This disc is the fixed flank of the engine pulley in a go-kart's stepless belt drive; 30,000 are needed a year. Measured from the crankshaft's shoulder, its flat front plane lies at 14 mm, and from radius 28 mm the flank falls back at 13° to that plane. It is carried on a steel post with a 41.9 mm spigot above a 47 mm collar, whose face can be cut to suit. The belt is 11.4 mm thick and runs at pitch radii from 37 to 65.5 mm, with its back 2.8 mm outside the pitch line. A sliding hub with a nose 52 mm across stops on the front plane. The belt presses with up to 1,350 N on one side of the disc, so the load goes round once a turn, and 18 N m passes to the post. Nothing may reach behind the shoulder's plane. Dust and spray get in.

The load bends the disc at its joint with the post once every turn, so the sheet is heavy: 4 mm S235, which draws and welds well. At 30,000 a year it is drawn, then pierced, and zinc plated against spray only after it is welded to the post, as zinc in the weld gives pores and fumes.

The centre stays flat to about radius 27 mm, which gives the 52 mm hub nose a full seat. A 10 mm bend leads into the 13° cone. The edge is at radius 70.25 mm, 2 mm beyond the belt's back at 68.3.

Depth limits the thickness. The cone falls 9.75 mm by the rim, and the sheet takes 4.1 mm along the axis. That makes 13.9 of the 14 mm available.

The 42 mm hole has 0.1 mm of play on the spigot. The back rests on the collar and is welded round it, which keeps the weld off the belt's side.

CAD program (CadQuery, mm):

```python
"""Driver fixed sheave, front down: its front plane is z = 0, and z runs back to the crankshaft's shoulder at z = 14."""

from math import cos, radians, sin, tan
import cadquery as cq

FLANK = 13  # half the angle of the grooves and of the seated belt
TAPER = tan(radians(FLANK))
DRIVER_D = 140.5
SHEAVE_T, CONE_START = 4, 28  # heavy sheet, as the belt bends it at its weld once a turn
SEAT_D = 42
BEND_R = 10

hole = SEAT_D

slope = radians(FLANK)
bend_x = CONE_START - BEND_R * tan(slope / 2)  # where the flat runs into the bend
inner_r = BEND_R - SHEAVE_T
rim_z = (DRIVER_D / 2 - CONE_START) * TAPER

sheave = (
    cq.Workplane("XZ")
    .moveTo(hole / 2, 0)
    .lineTo(bend_x, 0)
    .tangentArcPoint(
        (bend_x + BEND_R * sin(slope), BEND_R - BEND_R * cos(slope)), relative=False
    )
    .lineTo(DRIVER_D / 2, rim_z)
    .lineTo(DRIVER_D / 2, rim_z + SHEAVE_T / cos(slope))
    .lineTo(bend_x + inner_r * sin(slope), BEND_R - inner_r * cos(slope))
    .tangentArcPoint((bend_x, SHEAVE_T), relative=False)
    .lineTo(hole / 2, SHEAVE_T)
    .close()
    .revolve(360, (0, 0, 0), (0, 1, 0))
)

result = sheave
```
